Four of these raise a robot's deck, 800 a year in all, each by driving a bronze nut, Tr24 x 5 right-hand and 42 mm long, that cannot turn. Heights are from the foot of the worm gearbox below. Its hollow output has an 18 mm bore with a 6 mm keyway from 10 to 57.8, and a 5 mm end washer goes under it with an M6 screw. A 51105 thrust bearing, 25 mm bore, sits at 58 to 69, and a 38 mm lip seal at 71 to 78. The nut's lower face travels from 93 to 155, and it needs a hard stop at both ends. The upper one is a loose collar with its underside at 197, a slot 14 wide and 6 deep, and an M10 screw; either stop may see 22 kN. Working load reaches 6.2 kN downward, and must not run back without power.

The 5 mm lead on a 21.5 mm pitch diameter gives a 4.2° angle, which locks itself at any friction above about 0.07. C45 is strong enough and cuts a clean thread; the screw is turned, with keyseat and tang milled.

From below come an 18 mm journal with its key and an M6 thread for the washer, a 25 mm bearing seat, and a 38 mm collar. That collar does three jobs: it presses on the bearing, carries the seal, and at 93 mm is the nut's lower stop.

A 10 mm neck of 18 mm diameter lets the thread tool run out. Under the working load it is the weakest section: 6.2 kN on 254 mm² is 24 MPa. The lower stop pulls it harder: 22 kN is 87 MPa, or about 115 MPa with the 50 N m that then turns the thread, and C45 yields at about 300. At the very bottom it leaves the nut 32 mm of thread.

The top ends in a 13.9 mm tang, 6.5 high, with an M10 thread 24 deep. The tang takes the stop collar's torque, so the M10 screw sees only tension: 22 kN on 58 mm² is 379 MPa.

The part in CadQuery (millimetres):

```python
"""Lift screw."""

import math
import cadquery as cq

STROKE = 60
SENSOR_LEAD = 1  # the limit sensors switch so far before each stop
TRAVEL = STROKE + 2 * SENSOR_LEAD
LIFT_Z = 195
THRUST_SEAT = 58
THRUST_BORE = 25
THRUST_H = 11
COLLAR_D = 38
SCREW_D, LEAD, FLANK, THREAD_PLAY, CREST_PLAY = 24, 5, 15, 0.1, 0.25  # Tr24 x 5, ISO 2904
JOURNAL_D, JOURNAL_Z, SCREW_KEY, SCREW_KEY_Z = 18, 10, (6, 6, 28, 3.5), 31
FRAME_Z = 300
NUT_L = 42
NUT_FLANGE = 12
NUT_Z = FRAME_Z - NUT_FLANGE
COLLAR_TOP, STOP_Z = NUT_Z - LIFT_Z, NUT_Z + NUT_L + TRAVEL - LIFT_Z  # both stops are on the screw itself, so that no other piece feels them
THREAD_FROM = COLLAR_TOP + 2 * LEAD
TANG_W = 14
TANG_H = 6
TANG_PLAY = 0.1
SCREW_TOP = STOP_Z + TANG_H
RUNNING, PRESSED = 0.04, 0.02  # taken off a shaft that slides or turns; added to a bearing seat, taken off a keyseat
PITCH = {3: 0.5, 4: 0.7, 5: 0.8, 6: 1, 8: 1.25, 10: 1.5}
TAP_DRILL = {3: 2.5, 4: 3.3, 5: 4.2, 6: 5, 8: 6.8, 10: 8.5}
DRILL_POINT = 140
COLLAR_Z, ROOT_D = THRUST_SEAT + THRUST_H, SCREW_D - LEAD - 2 * CREST_PLAY
SCREW_SECTION = [(0, JOURNAL_Z), (JOURNAL_D - RUNNING, JOURNAL_Z, 0.8), (JOURNAL_D - RUNNING, THRUST_SEAT), (THRUST_BORE + PRESSED, THRUST_SEAT, 0.8), (THRUST_BORE + PRESSED, COLLAR_Z), (COLLAR_D, COLLAR_Z, 0.5),
                 (COLLAR_D, COLLAR_TOP, 1.5), (18, COLLAR_TOP), (18, THREAD_FROM), (SCREW_D, THREAD_FROM), (SCREW_D, SCREW_TOP, 3), (0, SCREW_TOP)]


def chamfered(corners):
    """The (radius, height) points of a half section, with its chamfers."""
    points, out = [cq.Vector(c[0] / 2, c[1]) for c in corners], []
    for k, (corner, p) in enumerate(zip(corners, points)):
        neighbours = (points[k - 1], points[(k + 1) % len(points)])
        out += [p + (n - p).normalized() * corner[2] for n in neighbours] if len(corner) > 2 else [p]
    return [(p.x, p.y) for p in out]


def half_section(corners):
    return cq.Workplane("XZ").polyline(chamfered(corners)).close()


def pilot_depth(d, depth):
    return depth + 3 * PITCH[d]


def tapped(d, depth):
    """A blind tapped hole, down from the origin."""
    full, point = pilot_depth(d, depth), TAP_DRILL[d] / 2 / math.tan(math.radians(DRILL_POINT / 2))
    section = half_section([(0, -full - point), (TAP_DRILL[d], -full), (TAP_DRILL[d], -depth), (d, -depth), (d, 0), (0, 0)])
    return section.revolve(360, (0, 0), (0, 1))


def keyseat(d, key, z, tight=0):
    """The room of a round-ended key on the +x side of a shaft; a seat that grips its key (P9, DIN 6885) is a little narrower."""
    return (
        cq.Workplane("YZ", origin=(d / 2 - key[3], 0, z))
        .slot2D(key[2], key[0] - tight, 90)
        .extrude(key[1])
    )


def groove_width(r, outward):
    """The width of the Tr24 x 5 groove at a radius; it opens outward on the screw (1) and inward in the nut (-1)."""
    return (LEAD + THREAD_PLAY) / 2 + 2 * outward * (r - (SCREW_D - LEAD / 2) / 2) * math.tan(math.radians(FLANK))


def thread_turn(root, crest):
    """One turn of that groove."""
    outward = 1 if crest > root else -1
    points = [(r, side * groove_width(r, outward) / 2) for r, side in ((root, -1), (crest, -1), (crest, 1), (root, 1))][::outward]
    helix = cq.Wire.makeHelix(LEAD, LEAD, SCREW_D / 2)
    return cq.Workplane("XZ").polyline(points).close().sweep(helix, isFrenet=True)


SCREW_TAP, STOP_TAP = 14, 24

turn = thread_turn(ROOT_D / 2, SCREW_D / 2 + 0.5).val()
thread = cq.Workplane().newObject(
    [turn.moved(cq.Location((0, 0, THREAD_FROM + k * LEAD))) for k in range(-1, math.ceil((SCREW_TOP - THREAD_FROM) / LEAD) + 1)]
)

# the tang's flats
flats = (
    cq.Workplane("XY", origin=(0, 0, SCREW_TOP - TANG_H - 0.5))
    .rarray(1, TANG_W - TANG_PLAY + SCREW_D, 1, 2)
    .box(SCREW_D, SCREW_D, TANG_H + 0.5, centered=(True, True, False), combine=False)
)

screw = (
    half_section(SCREW_SECTION)
    .revolve(360, (0, 0), (0, 1))
    .cut(thread)
    .cut(keyseat(JOURNAL_D, SCREW_KEY, SCREW_KEY_Z, PRESSED))
    .cut(tapped(6, SCREW_TAP).rotate((0, 0, 0), (1, 0, 0), 180).translate((0, 0, JOURNAL_Z)))
    .cut(tapped(10, STOP_TAP).translate((0, 0, SCREW_TOP)))
    .cut(flats)
)

result = screw
```
